The head of a prosthetic knee has an open pocket in its front, in which two soft stop rollers sit. A cap is needed to fill the pocket above the rollers and line it behind them. Sizes are in millimetres forward of and above the knee axis, leg straight.

- Pocket: 41 wide, its back wall 16.5 forward, its top 36 up with 11 mm corner radii; open to the front and below.
- The head's front face beside the pocket is an arc of 24 radius about a point 8 forward and 22 up. The cap should continue it.
- Rollers: Ø15, 10 wide, centred 26 forward, 16.5 up and 8.5 to each side. The cap must not touch them.
- The head's cheeks end 10 up; the cap may not hang lower.
- It carries no load but knocks, and gets sweat and rain.
- Yearly need: 200.

Nothing loads this piece, and its front is a curved surface, so it is printed in PA12 and dyed; at 200 a year a mould is out of the question.

It is one piece with two zones. The upper part fills the pocket from its back wall to the head's arc, 11 to 15 mm deep, so the head's front runs on without a step. Below it an apron only 1.5 mm thick lines the back wall down to the cheeks' level.

The rollers set the inner faces. Their backs stand 18.5 mm forward and the apron's face 18, and their tops reach 24 mm up and the upper part's edge lies at 24.5: 0.5 mm clear both ways. A 5 mm radius joins the two faces. Two notches of 3 mm radius are cut in the edge, one over each roller.

A gap of 0.2 mm at the sides and top lets the cap drop in and be glued.

The part in build123d (millimetres):

```python
"""Knee cap. The dark panel in the head's front; its apron lines the pocket behind the stop rollers."""

import math
from build123d import *

NY = (0, -1, 0)
SIDES = (1, -1)  # inner side (+x), outer side (-x); the toes point to -y


def polar(r, degrees):
    return r * math.cos(math.radians(degrees)), r * math.sin(math.radians(degrees))


UPPER_DOME_Z = 31
CRANK, CRANK_ANGLE = 25, 30  # upper damper pivot from the knee axis, above the level with the leg straight
CRANK_PIN = polar(CRANK, CRANK_ANGLE)
PYRAMID_SEAT = 14
HEAD_HALF = 26
HUB_R = 16.5
CRANK_BOSS_R = 9
HEAD_TOP = UPPER_DOME_Z + PYRAMID_SEAT
ROLLER_Y = -26
ROLLER_Z = 16.5
ROLLER_D = 15
LOBE_R = 6.5
ROLLER_X = 8.5
WINDOW_HALF, WINDOW_TOP, WINDOW_R = 20.5, 36, 11
CHEEK_Z = ROLLER_Z - LOBE_R
HEAD_CIRCLES = [(0, 0, HUB_R), (*CRANK_PIN, CRANK_BOSS_R), (17, HEAD_TOP - 3, 3), (-18, HEAD_TOP - 6, 6), (-8, 22, 24), (ROLLER_Y, ROLLER_Z, LOBE_R), (-HUB_R - 6.5, CHEEK_Z - 6.5, -6.5)]
KNEE_CAP_LINING, KNEE_CAP_BROW, KNEE_CAP_GAP, KNEE_CAP_NOTCH_R = 1.5, 24.5, 0.2, 3
SIDE_VIEW, FRONT_VIEW = Plane.YZ, Plane.XZ  # (y, z) and (x, z)


def joined(arcs):
    """A face bounded by arcs (start, middle or None, end) and the straight lines between them."""
    edges = []
    for (a, m, b), (after, _, _) in zip(arcs, arcs[1:] + arcs[:1]):
        if m is not None and (a - b).length > 1e-5:
            edges.append(Edge.make_three_point_arc(a, m, b))
        if (after - b).length > 1e-5:
            edges.append(Edge.make_line(b, after))
    face = Face(Wire(edges))
    return face if face.normal_at().Z > 0 else -face


def outline(corners):
    """A face from corners (u, v) or (u, v, radius)."""
    points, arcs = [Vector(*c[:2]) for c in corners], []
    for k, (p, corner) in enumerate(zip(points, corners)):
        if len(corner) < 3 or not corner[2]:
            arcs.append((p, None, p))
            continue
        back, ahead = (points[k - 1] - p).normalized(), (points[(k + 1) % len(points)] - p).normalized()
        half, r = math.acos(back.dot(ahead)) / 2, corner[2]
        arcs.append((p + back * (r / math.tan(half)), p + (back + ahead).normalized() * (r / math.sin(half) - r), p + ahead * (r / math.tan(half))))
    return joined(arcs)


def symmetric(side):
    """The outline of one side's corners and their mirror image."""
    return outline([*side, *((-c[0], *c[1:]) for c in side[::-1])])


def belt(circles):
    """The outline round circles (u, v, r) listed anticlockwise; a negative r is a hollow curve."""
    ways = []
    for (u, v, r), (u2, v2, r2) in zip(circles, circles[1:] + circles[:1]):
        ways.append(math.atan2(v2 - v, u2 - u) - math.acos(max(-1, min(1, round((r - r2) / math.hypot(u2 - u, v2 - v), 12)))))
    arcs = []
    for (u, v, r), start, end in zip(circles, ways[-1:] + ways[:-1], ways):
        sweep = (end - start) % math.tau if r > 0 else -((start - end) % math.tau)
        arcs.append(tuple(Vector(u + r * math.cos(a), v + r * math.sin(a)) for a in (start, start + sweep / 2, end)))
    return joined(arcs)


def head_side():
    return SIDE_VIEW * belt(HEAD_CIRCLES)


def head_window(gap=0.0, foot=-HUB_R):
    return FRONT_VIEW * symmetric([(WINDOW_HALF - gap, foot), (WINDOW_HALF - gap, WINDOW_TOP - gap, WINDOW_R - gap)])


with BuildPart() as cap:
    extrude(Pos(0, -HUB_R, 0) * head_window(KNEE_CAP_GAP, CHEEK_Z), amount=30, dir=NY)
    extrude(head_side(), amount=HEAD_HALF, both=True, mode=Mode.INTERSECT)
    lining = -HUB_R - KNEE_CAP_LINING
    extrude(SIDE_VIEW * outline([(lining, 0), (lining, KNEE_CAP_BROW, 5), (-50, KNEE_CAP_BROW), (-50, 0)]), amount=HEAD_HALF, both=True, mode=Mode.SUBTRACT)
    with BuildSketch(FRONT_VIEW.offset(-ROLLER_Y - KNEE_CAP_NOTCH_R)):
        with Locations(*((s * ROLLER_X, KNEE_CAP_BROW) for s in SIDES)):
            Circle(KNEE_CAP_NOTCH_R)
    extrude(amount=ROLLER_D, mode=Mode.SUBTRACT)

result = cap.part
```
